Two finned heat sinks in a power module are live, and something must keep them from being touched through the lid's openings while sending more of the fan's air between their fins. From the fan end, the latch side and the underside, the sinks span 74 to 110 and 112 to 177.5 along and 48 to 72 across, with tops at 75.1 up; the lid's underside is at 79 and its openings lie 163 to 175 along and 7.4 to 69.6 across. A foam pad 5 thick, stuck under the lid from 92 to 132 along and 56 to 71 across, presses towards both sinks. Beside the fins a capacitor 56.6 high ends at 112.8 along, a choke 43.6 high starts at 117, and a lamp lead with its clips runs up to 9 across. Parts must be of flame class V-0; the yearly need is 200,000.

Shield and air guide can be one piece, because both belong at the height of the sinks' tops. It is cut from 0.5 mm flame-retardant polycarbonate film on a steel-rule die and folded once.

The flat sheet lies on the sinks, from 119 to 186 mm along and 10 to 73.8 across, so it passes under the lid's openings and beyond the sink's end. Only the nearest opening is left uncovered for 2.6 mm of its width, and that strip is 38 mm from the sinks. A tongue over the sinks alone runs back to 90 mm along and bridges the gap between the two. Adhesive on the underside holds the sheet to both sinks, and the foam, squeezed from 5 to 3.4 mm, presses on it.

At 116 mm along, a flap 35 mm wide hangs 23 mm down, in the space between capacitor and choke. It closes most of the open path above the choke, so air turns towards the fins, whose tips start 3 mm beyond its edge. Its lower edge stays 8.5 mm above the choke's top. The near edge at 10 mm across clears the lamp lead.

The part in CadQuery (millimetres):

```python
"""Baffle. Lies on the sinks, which are live, and shields them from the cover's windows. Its flap turns the air into their fins.

z = 0 is at the sinks' tops, 75.1 above the module's underside; x and y run from the fan end and the latch side.
"""

import cadquery as cq

LINER_T = 0.5
LINER_Y = (4.2, 73.8)
SINK_Y = 72
SINK_REACH = 24
BAFFLE_X, BAFFLE_Y, BAFFLE_DROP, BAFFLE_TONGUE = (116, 186), (10, 45), 23, 90
BEND_R = 1.25  # to the middle of the sheet

(front, rear), (near, far), z = BAFFLE_X, BAFFLE_Y, LINER_T / 2

# the flap, with its bend, drawn from the latch side: x and z, seen from outside
flap = (
    cq.Workplane("XZ", origin=(0, far, 0))
    .moveTo(front - z, -BAFFLE_DROP)
    .lineTo(front - z, z - BEND_R)
    .tangentArcPoint((front + BEND_R, LINER_T), relative=False)
    .lineTo(front + 3, LINER_T)
    .lineTo(front + 3, 0)
    .lineTo(front + BEND_R, 0)
    .tangentArcPoint((front + z, z - BEND_R), relative=False)
    .lineTo(front + z, -BAFFLE_DROP)
    .close()
    .extrude(far - near)
)

# the flat sheet, with its tongue
baffle = (
    cq.Workplane("XY")
    .polyline([
        (front + 3, near),
        (rear, near),
        (rear, LINER_Y[1]),
        (BAFFLE_TONGUE, LINER_Y[1]),
        (BAFFLE_TONGUE, SINK_Y - SINK_REACH),
        (front + 3, SINK_Y - SINK_REACH),
    ])
    .close()
    .extrude(LINER_T)
    .union(flap)
)

result = baffle
```
